To lock a switch by hook stick, a pin slides forward 28 mm and bars the operating lever. Measured from the front face of its front bush: that bush is 10 mm long with a 12 mm bore; a rear bush with an 8 mm bore lies 91 to 96 mm behind, and the boss that holds it, 90.4 mm behind, is the pin's stop when drawn back. A crank moves the pin through a 4 mm cross peg, which is then 77.5 mm behind. The lever, 6 mm thick, passes 54.5 mm in front and can push sideways with 430 N. The rear end should show outside the housing, whose back is 97.5 mm behind. Outdoor use, 800 a year.

The two bushes give the pin its steps: 12 mm in front, where the lever pushes, and an 8 mm tail behind. The shoulder between them is also the stop, so no extra collar is needed.

The pin is 160 mm long. Drawn back, its tip stays 20 mm behind the lever. Pushed out, it reaches 2 mm past the lever's far face, so the lever bears on it with its full thickness. The tail then still fills the rear bush; drawn back, it stands out 28 mm behind the housing.

With 430 N on the lever, bending is 158 MPa at the front bush and about 188 MPa where the tail begins. Bright 304 bar carries that and does not rust in the bushes.

The bar is turned down only for the tail. The cross hole is reamed to 3.97 mm, so the 4 mm peg presses in. Both ends have 1 mm chamfers. Paint stays on the exposed front end, as it would jam in the bushes.

The model, in FreeCAD:

```python
"""Lock pin. Its tail runs through the housing's rear wall, and its shoulder stops on the boss there.

z runs backward from the tip, which, drawn back, is 34.5 in front of the front bush's front face.
The Y places count backward from the tank's front rim, which is 16.5 in front of that face.
"""

import FreeCAD as App
import Part
from FreeCAD import Vector
from math import radians, tan

PRESS = 0.03
DRAFT = 2  # of die-cast walls
SLOPE = tan(radians(DRAFT))
LOCK_Y = (15, 114)
LOCK_PIN_D = 12
LOCK_PIN_U = -5
LOCK_PIN_TIP = -18
LOCK_TAIL_D = 8
LOCK_TAIL_END = 142
PULL_Y = 50
LOCK_TRAVEL = 28
LOCK_ARM = 30
PEG_D = 4
LOCK_BUSH_L = 5
LOCK_BUSH_IN = 1.5
TAIL_BOSS_Y, LOCK_BOSS_W = LOCK_Y[1] - LOCK_BUSH_IN - LOCK_BUSH_L, 22
LOCK_PIVOT = (PULL_Y + LOCK_ARM, LOCK_PIN_U - LOCK_ARM)
PIN_PEG_Y = LOCK_PIVOT[0] + LOCK_TRAVEL / 2

length = LOCK_TAIL_END - LOCK_PIN_TIP
pin = Part.makeCylinder(LOCK_PIN_D / 2, TAIL_BOSS_Y - (LOCK_BOSS_W + LOCK_PIN_D) / 2 * SLOPE - LOCK_PIN_TIP)
pin = pin.fuse(Part.makeCylinder(LOCK_TAIL_D / 2, length)).removeSplitter()
rims = [e for e in pin.Edges if min(abs(e.CenterOfMass.z), abs(e.CenterOfMass.z - length)) < 1e-3]
pin = pin.makeChamfer(1, rims)
pin = pin.cut(Part.makeCylinder((PEG_D - PRESS) / 2, 2 * LOCK_PIN_D,
                                Vector(-LOCK_PIN_D, 0, PIN_PEG_Y - LOCK_PIN_TIP), Vector(1, 0, 0)))

result = pin
Part.show(result)
```
